Four flat arms of a quadcopter meet at its centre and need a lower clamping jaw, under a floor that forms the upper one. Measured from the centre, M3 screws pass up through the jaw and the arms at (±32.5, ±32.5), (±20.3, ±7.5) and (±16, ±30.6) mm, and a 2 mm hex driver must reach four board screws at (±15.25, ±15.25) in the floor above. Each motor lifts with 20 N on its diagonal, 170 mm out; the arms are 14.8 mm wide where they leave the clamp, the frame lands on the screw heads, and 1,000 jaws are needed a year.

Thrust tries to tip each arm out of the clamp. With the jaw's edge 52.7 mm from the centre, the moment there is 20 × 117 = 2,340 N mm. It is carried as a couple between two plates, which the outer screws hold together, so this one must reach well out along every arm.

I rout it from 3 mm phenolic laminate as a short X, 80 mm square, with a lobe under each arm. This sheet serves fit trials; flight needs stiffer carbon laminate.

Twelve plain 3.2 mm holes take the screws, whose heads bear on the underside. Four 4 mm holes let the driver through, so the board screws can be reached without opening the clamp. Between the lobes the outline is cut back, and a window of 15 × 18 mm opens the middle.

The model, in CadQuery:

```python
"""Bottom plate."""

import math
import cadquery as cq

BOTTOM_T = 3
M3_CLEAR = 3.2
OUTER_SCREW = (32.5, 32.5)
WAIST_SCREW = (20.3, 7.5)
MID_POST = (16, 30.6)
STACK_PITCH = 30.5  # flight stack, M3 on a 30.5 square
STACK_ACCESS = 4  # for a 2 mm hex driver, through bottom plate and arm
WAIST_X, WAIST_R = 24.3, 34.5
LOBE = [(30, 40, 1), (34.6, 40, 2), (40, 34.6, 2), (40, 29.8, 1)]
FRONT_BAY_Y = 36
CENTRE_WINDOW = [(4.5, -9, 2), (7.5, -6, 2), (7.5, 6, 2), (4.5, 9, 2)]  # right half's corners: x, y, radius
BOTTOM_NOTCH = [(3.5, 21, 2), (8, 25.5, 2), (8, 33, 2), (11, FRONT_BAY_Y, 2)]  # in the bottom plate and between the roots
BOTTOM_BAY_R = 6


def four_ways(place):
    """Front right, front left, rear left, rear right."""
    x, y = place
    return [(x, y), (-x, y), (-x, -y), (x, -y)]


def square(pitch, y=0):
    return [(u, v + y) for u, v in four_ways((pitch / 2, pitch / 2))]


def mirrored(half):
    """A right half and its mirror image."""
    return half + [(-x, y, *r) for x, y, *r in reversed(half) if x]


def flipped(half):
    """The corners on the other side of the x axis, in the order that carries on."""
    return [(x, -y, *r) for x, y, *r in reversed(half) if y]


def outline(corners):
    """A polygon with rounded corners."""
    points = [cq.Vector(x, y, 0) for x, y, _ in corners]
    sketch = cq.Workplane("XY")
    for i, (_, _, r) in enumerate(corners):
        corner = points[i]
        back = (points[i - 1] - corner).normalized()
        ahead = (points[(i + 1) % len(points)] - corner).normalized()
        half_angle = back.getAngle(ahead) / 2
        start = corner + back * (r / math.tan(half_angle))
        middle = corner + (back + ahead).normalized() * (r / math.sin(half_angle) - r)
        end = corner + ahead * (r / math.tan(half_angle))
        sketch = sketch.lineTo(start.x, start.y) if i else sketch.moveTo(start.x, start.y)
        sketch = sketch.threePointArc((middle.x, middle.y), (end.x, end.y))
    return sketch.close()


POSTS_MID = four_ways(MID_POST)
PRESS_NUTS = four_ways(OUTER_SCREW) + four_ways(WAIST_SCREW)
STACK = square(STACK_PITCH)
WAIST = (WAIST_X - WAIST_R * (math.sqrt(2) - 1), 0, WAIST_R)
LOBES = LOBE + [WAIST] + flipped(LOBE)
LOBE_RUN = LOBE[0][1] - LOBE[0][0]  # the lobe's flank runs at 45 degrees: y - x

# The lower jaw of the arm clamp, with the same lobes and waist as the floor above
front = BOTTOM_NOTCH + [(FRONT_BAY_Y - LOBE_RUN, FRONT_BAY_Y, BOTTOM_BAY_R)]
plate = (
    outline(mirrored(front + LOBES + flipped(front)))
    .extrude(BOTTOM_T)
    .cut(outline(mirrored(CENTRE_WINDOW)).extrude(BOTTOM_T))
    .faces(">Z")
    .workplane(origin=(0, 0, 0))
    .pushPoints(PRESS_NUTS + POSTS_MID)
    .hole(M3_CLEAR)
    .pushPoints(STACK)
    .hole(STACK_ACCESS)
)

result = plate
```
